1,500 nuts a year are needed to hold a dividing table's platter spindle in its ball bearing. The nut runs on an M35 × 1.5 thread and presses on a flat steel plate, 60 mm across, that clamps the bearing's inner ring; 6 mm of spindle stand out below the plate, all of it inside a 62 mm housing bore that can be reached only from underneath. It must hold up to 900 N along the spindle when the table is upright, and stay exactly where it was set while the platter turns and the cutter shakes it, in a place where some coolant may arrive.

Nothing can grip this nut from the side, because it sits wholly inside the bore. It is therefore round and is tightened from below by a pin spanner, in two 4 mm holes on a 46 mm circle. At 56 mm across it clears the bore by 3 mm all round.

The 6 mm thickness ends flush with the spindle. After the chamfers, about 4.5 mm of thread engages, or three turns. With half of that length as thread root, 900 N gives 900/(π × 33.4 × 4.5 × 0.5) = 4 MPa in shear, so free-cutting steel is ample.

A third hole on the same circle is tapped M4. A set screw in it pushes against the plate and jams the threads, which locks the nut at any angle. A tab washer would hold it only in steps. The nut is turned from bar, drilled, tapped and blackened.

CAD program (CadQuery, mm):

```python
"""Spindle nut. Two holes for a pin spanner, and one for the screw that locks it."""

import cadquery as cq

EDGE = 0.5
NUT_THREAD = (35, 1.5)
NUT_D = 56
NUT_T = 6
NUT_HOLES = 46
PIN_D = 4


def ring(outside, bore, length, edge=EDGE):
    return (
        cq.Workplane("XY")
        .circle(outside / 2)
        .circle(bore / 2)
        .extrude(length)
        .faces("|Z")
        .edges()
        .chamfer(edge)
    )


nut = (
    ring(NUT_D, NUT_THREAD[0], NUT_T)
    .faces(">Z")
    .workplane(origin=(0, 0, 0))
    .polarArray(NUT_HOLES / 2, 90, 360, 2)
    .hole(PIN_D)
    .faces(">Z")
    .workplane(origin=(0, 0, 0))
    .pushPoints([(NUT_HOLES / 2, 0)])
    .hole(4)
)

result = nut
```
